Design the hand lever of a parking brake, one per machine and 120 a year, that works between two upright plates 38 mm apart on a glazing robot's column. It turns on an M8 screw, the datum; with the handle pointing straight back, an M6 link screw sits 23.3 mm ahead and 18.9 mm below, and two links straddle the lever with 6.4 mm between them. The hand pulls up with 200 N about 150 mm from the pivot, through a bought grip for 22 × 6 mm flat bar, and the links take up to 1,400 N. At the end of its 49° swing the lever rests against an 8 mm cross pin, centred 26 mm behind the pivot and 15 mm above the lever's centreline. The plates end 23.5 mm behind the pivot, and the column's wall stands 34.5 mm ahead of it. The swing begins with the handle 6° above level.

The grip and the links both ask for 6 mm stock, so the lever is one piece of 6 mm plate, laser-cut and bent once. Bending from the hand is at most 200 N × 0.15 m = 30 N m; on a section 22 mm high that is 62 MPa, so mild steel S235 is enough.

The handle is 22 mm wide all along. That fits the grip and puts the upper edge 11 mm above the centreline, exactly where the stop pin touches. Around pivot and link screw the plate becomes a rounded eye 26 mm wide, which leaves about 9 mm of metal beside the 8.2 mm hole and 10 beside the 6.2 mm one. It can't be wider: at the start of the swing it reaches 34.2 mm ahead of the pivot, 0.3 mm short of the column. Paint and the screw's play can use that up; the column then stops the lever less than a degree early.

A 15° bend turns the handle to the right. It lies 60 mm behind the pivot, so the lever is straight where it passes between the plates.

The model, in FreeCAD:

```python
"""Brake lever."""

import math
import FreeCAD as App
import Part
from FreeCAD import Vector

BRAKE_CRANK = 30
BRAKE_CRANK_POSE = 45
BRAKE_LEVER, BRAKE_LEVER_T, BRAKE_LEVER_WIDE, BRAKE_LEVER_POSE, BRAKE_KINK = 200, 6, 22, 6, (60, 15)


def sin(angle):
    return math.sin(math.radians(angle))


def cos(angle):
    return math.cos(math.radians(angle))


def tan(angle):
    return math.tan(math.radians(angle))


def outline(corners):
    points = [Vector(c[0], c[1], 0) for c in corners]
    bends = []
    for i, (x, y, *radius) in enumerate(corners):
        point = points[i]
        if radius:
            back = (points[i - 1] - point).normalize()
            ahead = (points[(i + 1) % len(points)] - point).normalize()
            half = back.getAngle(ahead) / 2
            reach = radius[0] / math.tan(half)
            middle = point + (back + ahead).normalize() * (radius[0] / math.sin(half) - radius[0])
            bends.append((point + back * reach, middle, point + ahead * reach))
        else:
            bends.append((point,))
    edges = []
    for last, bend in zip([bends[-1]] + bends, bends):
        edges.append(Part.LineSegment(last[-1], bend[0]).toShape())
        if len(bend) == 3:
            edges.append(Part.Arc(*bend).toShape())
    return Part.Face(Part.Wire(edges))


def folded(line, thick, radius):
    """Section of a folded sheet: the line runs along one face, and the metal lies to its right."""
    points = [Vector(x, y, 0) for x, y in line]
    ways = [(b - a).normalize() for a, b in zip(points, points[1:])]
    near, far = [], []
    for point, a, b in zip(points, [ways[0], *ways], [*ways, ways[-1]]):
        other = point + Vector(a.y + b.y, -a.x - b.x, 0) * (thick / (1 + a.dot(b)))
        radii = [(), ()] if a is b else [(radius,), (radius + thick,)][::1 if a.cross(b).z > 0 else -1]
        near.append((point.x, point.y, *radii[0]))
        far.append((other.x, other.y, *radii[1]))
    return outline(near + far[::-1])


crank, left = BRAKE_CRANK_POSE + BRAKE_LEVER_POSE, -BRAKE_LEVER_T / 2
along, across = Vector(0, sin(crank), -cos(crank)), Vector(0, cos(crank), sin(crank))
pin_at = along * BRAKE_CRANK
kink, leg = (left, -BRAKE_KINK[0] - BRAKE_LEVER_T / 2 * tan(BRAKE_KINK[1] / 2)), BRAKE_LEVER - BRAKE_KINK[0]

section = folded([(left + leg * sin(BRAKE_KINK[1]), kink[1] - leg * cos(BRAKE_KINK[1])), kink, (left, 2 * BRAKE_CRANK)], BRAKE_LEVER_T, 8)
sheet = section.translated(Vector(0, 0, -2 * BRAKE_CRANK)).extrude(Vector(0, 0, 4 * BRAKE_CRANK))

grip = Part.makeBox(2 * BRAKE_LEVER, BRAKE_LEVER + 10, BRAKE_LEVER_WIDE,
                    Vector(-BRAKE_LEVER, -BRAKE_LEVER - 10, -BRAKE_LEVER_WIDE / 2))
r = 26 / 2
slot = Part.Face(Part.Wire([
    Part.LineSegment(across * r, pin_at + across * r).toShape(),
    Part.Arc(pin_at + across * r, pin_at + along * r, pin_at - across * r).toShape(),
    Part.LineSegment(pin_at - across * r, across * -r).toShape(),
    Part.Arc(across * -r, along * -r, across * r).toShape(),
]))
slot = slot.translated(Vector(-BRAKE_LEVER, 0, 0)).extrude(Vector(2 * BRAKE_LEVER, 0, 0))
side = grip.fuse(slot).removeSplitter()

lever = sheet.common(side)
for centre, radius in ((Vector(0, 0, 0), 8.2 / 2), (pin_at, 6.2 / 2)):
    lever = lever.cut(Part.makeCylinder(radius, 2 * BRAKE_LEVER, centre - Vector(BRAKE_LEVER, 0, 0), Vector(1, 0, 0)))

result = lever.removeSplitter()
Part.show(result)
```
